- Carries the magnet ring of a small direct-drive motor that tilts a camera, and drives the tilt shaft. Peak torque 0.45 N·m.
- Datum: the end face of the bearing stack on the shaft, which it is clamped against; outward is positive.
- Shaft: 7.97 mm, with a flat 0.5 mm deep from +4 to +9, an M8 x 0.75 thread from +7 to +12, and a nut 2 mm thick.
- Magnet ring: steel-backed, 45 mm outside, from −11.5 to −2.5, bonded in.
- Stator inside the ring: its windings end at −1 and need cooling air.
- The fixed motor base ends at −14.
- The angle between bell and shaft must stay as set.
- 10 a year, for dry outdoor use.

The magnets must run true round the stator, so their 45.05 mm seat and the 8 mm shaft bore are turned in one chucking. Aluminium is enough, since the ring's steel back carries the flux.

The skirt is 47 mm across, about 1 mm thick, and stops 1 mm short of the fixed base. Behind the seat the bore narrows to 43 mm, which sets the ring's depth. The floor is level with the datum, 1 mm clear of the windings.

A 9 mm long hub gives the nut a face at +9. An M3 cross thread at +6.5 takes a set screw that bears on the shaft's flat and keeps the angle.

The hub carries a 36 mm disc, with a 22 mm neck between it and the floor. Eight 5 mm vents through the 2 mm floor open into the 2 mm gap that the neck leaves, so air can escape sideways. The bell is anodised.

The model, in build123d:

```python
"""Tilt bell. Z runs outward along the shaft; the brief's datum is at z = 130 (TILT_FLOOR)."""

import math
from build123d import *

M3 = 3
EDGE = 0.3  # edge break and lead-in
BOND = 0.05
BEARING_688 = (8, 16, 5, 10.6)
TILT_D = 47
TILT_PCD = 34
TILT_MAGNETS = dict(inside=41, outside=45, low=118.5, high=127.5, poles=22, ring=42.8)
TILT_SKIRT, TILT_FLOOR, TILT_NECK, TILT_DISC, TILT_FACE = 117, 130, (22, 132, 134), 36, 139
TILT_SET = 136.5
TILT_VENT = 5
TILT_VENTS = 8
UP = (Align.CENTER, Align.CENTER, Align.MIN)


def polar(r, angle):
    return r * math.cos(math.radians(angle)), r * math.sin(math.radians(angle))


def ring_of(diameter, count, start=0):
    return [polar(diameter / 2, start + 360 * k / count) for k in range(count)]


def lands(start, *steps, bore=False, lead=(EDGE, EDGE)):
    """(r, z) along a stepped round face, from z = start through (diameter, z) steps. Outer corners are broken; lead is the chamfer at each end."""
    way = -1 if bore else 1
    points = [(steps[0][0] / 2 - way * lead[0], start), (steps[0][0] / 2, start + lead[0])] if lead[0] else [(steps[0][0] / 2, start)]
    for (d, z), (following, _) in zip(steps, steps[1:]):
        a, b, c = d / 2, following / 2, min(EDGE, round(abs(d - following) / 5, 1))
        if abs(a - b) < EDGE:
            points += [(a, z), (b, z + EDGE)] if way * (a - b) > 0 else [(a, z - EDGE), (b, z)]
        else:
            points += [(a, z - c), (a - way * c, z), (b, z)] if way * (a - b) > 0 else [(a, z), (b - way * c, z), (b, z + c)]
    d, z = steps[-1]
    return points + ([(d / 2, z - lead[1]), (d / 2 - way * lead[1], z)] if lead[1] else [(d / 2, z)])


def half_section(outside, inside=None):
    """The sketch to revolve about Z: between an outer and an inner row of (r, z)."""
    inside = inside or [(0, outside[0][1]), (0, outside[-1][1])]
    with BuildSketch(Plane.XZ) as section:
        Polygon(*outside, *reversed(inside), align=None)
    return section.sketch


TILT_ROTOR_OUTSIDE = lands(TILT_SKIRT, (TILT_D, TILT_NECK[1]), TILT_NECK[::2], (TILT_DISC, TILT_FACE), lead=(0.2, EDGE))
TILT_ROTOR_INSIDE = lands(TILT_SKIRT, (TILT_MAGNETS["outside"] + BOND, TILT_MAGNETS["high"]), (TILT_MAGNETS["outside"] - 2, TILT_FLOOR), (BEARING_688[0], TILT_FACE), bore=True, lead=(0.2, EDGE))

with BuildPart() as rotor:
    revolve(half_section(TILT_ROTOR_OUTSIDE, TILT_ROTOR_INSIDE), Axis.Z)
    with Locations(Pos(0, 0, TILT_SET) * Rot(0, 90, 0)):
        Cylinder(M3 / 2, TILT_DISC, align=UP, mode=Mode.SUBTRACT)
    with Locations(*[(x, y, TILT_FLOOR) for x, y in ring_of(TILT_PCD, TILT_VENTS)]):
        Cylinder(TILT_VENT / 2, TILT_NECK[1] - TILT_FLOOR, align=UP, mode=Mode.SUBTRACT)  # cooling air

result = rotor.part
```
